Where a belt wing of 1 mm cloth butts against the mesh-covered face of a back pad, the joint needs a narrow cover. The joint stands upright, 104 mm to the right of the pad's centreline, and is about 47 mm long between the edge tapes above and below; the surface there bends round the waist on a radius of 73 mm. It sees sweat and rubbing but no belt pull, which other layers carry, and the yearly need is 300.

The job is to cover the mesh's cut end and bridge a butt joint without stiffening the flank. A strip of 1 mm polyester cloth, 7 mm wide, does it: 3.5 mm lies on each side of the joint, which leaves room for a row of stitches in both neighbours.

It fills the height between the two edge tapes and stops at their inner edges, so nothing is doubled there. Those tapes are not parallel at this place, so the strip's ends are cut to their slant. That is why it is cut by laser from cloth, and not chopped square from a roll of tape. It lies flat when cut and takes the waist's bend when worn.

The model, in FreeCAD:

```python
"""Right wing trim, bent as worn.

Its width of 7 and the joint's place at 104 are sizes in the flat. The blank is bent on the pad's inner radius of 62,
so the solid, 11 further out, measures about 8.3 across: cut the strip to the flat sizes, not to the bent solid.
"""

import math
import FreeCAD as App
import Part
from FreeCAD import Vector

CLOTH_T = 1  # cloth, narrow webbing and heavy tape
SHELL_T = 0.5  # the face of the back, its mesh and its yoke
PAD_LINING_T, PAD_FOAM_T = 3, 6  # spacer knit and EVA
PAD_BINDING_W = 9
WING_TIP, WING_LOW, WING_HIGH = 374, -14, 48
PAD_HALF = [(55, -45, 80), (190, WING_LOW, 200), (WING_TIP, WING_LOW, 12), (WING_TIP, WING_HIGH, 12), (135, WING_HIGH, 80),
            (80, 20, 20), (60, 145, 200), (89, 266, 25), (48, 303, 30)]  # x, y, corner radius
WAIST_BENDS = [(88, 75, 62), (25, 80, 80)]  # straight, angle, radius
WING_SEAM = 104
TRIM_W = 7
PAD_FACE_Z = CLOTH_T + PAD_LINING_T + PAD_FOAM_T
PAD_MESH_Z = PAD_FACE_Z + SHELL_T
PAD_TRIM_Z = PAD_MESH_Z + SHELL_T


def pad_outline(inset, x):
    """The low and high Y of the wing at x, so far inside the edge of the binding."""
    # the low edge is straight here
    (x0, y0, _), (x1, y1, _) = PAD_HALF[:2]
    slope = (y1 - y0) / (x1 - x0)
    low = y0 + slope * (x - x0) + inset * math.hypot(1, slope)

    # the high edge is the hollow corner between wing and back
    wing, corner, back = [Vector(px, py, 0) for px, py, _ in PAD_HALF[4:7]]
    radius = PAD_HALF[5][2]
    to_wing = (wing - corner).normalize()
    to_back = (back - corner).normalize()
    half_angle = to_wing.getAngle(to_back) / 2
    center = corner + (to_wing + to_back).normalize() * (radius / math.sin(half_angle))
    high = center.y - math.sqrt((radius + inset) ** 2 - (x - center.x) ** 2)
    return low, high


def bent_section(x):
    """The strip's section at x in the flat, carried to its place in the bend."""
    straight, _, radius = WAIST_BENDS[0]
    turn = (x - straight) / radius
    low, high = pad_outline(PAD_BINDING_W, x)
    corners = []
    for y, z in [(low, PAD_TRIM_Z), (high, PAD_TRIM_Z), (high, PAD_TRIM_Z + CLOTH_T), (low, PAD_TRIM_Z + CLOTH_T)]:
        reach = radius + z
        corners.append(Vector(straight + reach * math.sin(turn), y, reach * math.cos(turn) - radius))
    return Part.makePolygon(corners + corners[:1])


count = 4 + round(TRIM_W / 8)
left = WING_SEAM - TRIM_W / 2
sections = [bent_section(left + TRIM_W * k / count) for k in range(count + 1)]

result = Part.makeLoft(sections, True, False)
Part.show(result)
```
